Solder spatter must not reach the rails and belt in the front of a soldering robot's beam. This cover closes that front between two columns while a carriage runs behind it.

Measure from the middle of the beam, with the columns' front faces as the zero plane. Those faces reach from 350 to 382 on either side and have M3 threads at ±372 along, ±23 in height. Nothing else can hold the cover, because the carriage sweeps the whole length between. The carriage's face runs 1.5 behind the zero plane, and its two arms pass forward above and below, at heights of ±42. The head's back plate runs 36 in front. An operator may lean a hand on the middle with 20 N, and the cover must not touch the carriage then. 300 a year.

With fixings only at its ends, the cover is a beam 744 long that may bend less than 1.5. A flat 2.5 mm strip would sag 24 mm under 20 N. I therefore make it 10 deep, as a 6063 extrusion with a hollow back.

The front skin is 2.5 thick. Two 8 mm ribs stand behind it at the height of the screws, and a 3.5 rib along each edge. That gives about 3,000 mm⁴, and 20 N × 744³ / (48 × 69,000 × 3,000) = 0.8 mm. The screws pass through solid ribs, so they cannot crush the skin. A push of more than about 35 N would still touch the carriage.

At 81 high, the strip leaves 1.5 to each of the carriage's arms. It is 756 long and ends just inside the columns' outer edges. The front edges are rounded to 6.

The part in CadQuery (millimetres):

```python
"""Beam cover."""

import cadquery as cq

CLEAR = {2.5: 2.9, 3: 3.4, 4: 4.5, 5: 5.5, 6: 6.6, 8: 9}
STRIP_L, STRIP_H, STRIP_D = 756, 81, 10
STRIP_SCREWS = [(sx * 372, sz * 23) for sx in (-1, 1) for sz in (-1, 1)]

wall = 2.5
cover = (
    cq.Workplane("XY", origin=(0, -STRIP_D, 0))
    .box(STRIP_L, STRIP_D, STRIP_H, centered=(True, False, True))
    .edges("|X and <Y")
    .fillet(6)
)
for z0, z1 in ((-STRIP_H / 2 + 3.5, -27), (-19, 19), (27, STRIP_H / 2 - 3.5)):  # hollow back
    hollow = (
        cq.Workplane("XY", origin=(0, wall - STRIP_D, z0))
        .box(STRIP_L, STRIP_D - wall, z1 - z0, centered=(True, False, False))
        .edges("|X and <Y")
        .fillet(2.5)
    )
    cover = cover.cut(hollow)

screws = cq.Workplane("XZ").pushPoints(STRIP_SCREWS).circle(CLEAR[3] / 2).extrude(STRIP_D)
cover = cover.cut(screws)

result = cover
```
